A belt box is bolted to the side of a drive housing and must be centred on the drive shaft. The same piece should keep the shaft's bearing from moving outward.

The bearing is a 6204 in a 47 H7 bore, with its outer face 19 mm below the housing's side. Its seal reaches out to 40.3 mm diameter; beyond that is the solid outer ring. The box plate has a recess 47 mm across and 3 mm deep, facing the bore. A circlip on the shaft, 27 mm across, turns inside. The load along the shaft is small. Quantity: 200 a year. The bolts must pull the box plate flat onto the housing.

One plain ring can do both jobs if it fills the bore from the bearing to the recess. That distance is 19 + 3 = 22 mm. I make the ring 21.8 mm long, so the box plate always seats on the housing and the bearing has about 0.2 mm to move outward.

The outside is 46.93 mm. It slides into both bores by hand and centres the plate within about 0.1 mm. The inside is 41 mm, which presses only on the solid outer ring, clears the seal and leaves 7 mm round the turning circlip.

With so little load, 6061-T6 is enough. The ring is turned, bored and parted off, with 0.3 mm chamfers on all edges to lead it in.

The part in CadQuery (millimetres):

```python
"""Pilot ring."""

import cadquery as cq

RING_CHAMFER = 0.3


BODY_W = 120
SIDE_Y = BODY_W / 2
DRIVE_BEARING = (20, 47, 14, 28.6)  # 6204
BEARING_Y = 27
PILOT_D, PILOT_BORE, PILOT_IN = 46.93, 41, 3


PILOT_RING = (PILOT_BORE, PILOT_D, SIDE_Y + PILOT_IN - BEARING_Y - DRIVE_BEARING[2] - 0.2)  # backs the bearing and centres the box plate


def make_ring(bore_d, d, length):
    return (
        cq.Workplane("XY")
        .circle(d / 2)
        .circle(bore_d / 2)
        .extrude(length)
        .faces("<Z or >Z")
        .edges()
        .chamfer(RING_CHAMFER)
    )


result = make_ring(*PILOT_RING)
```
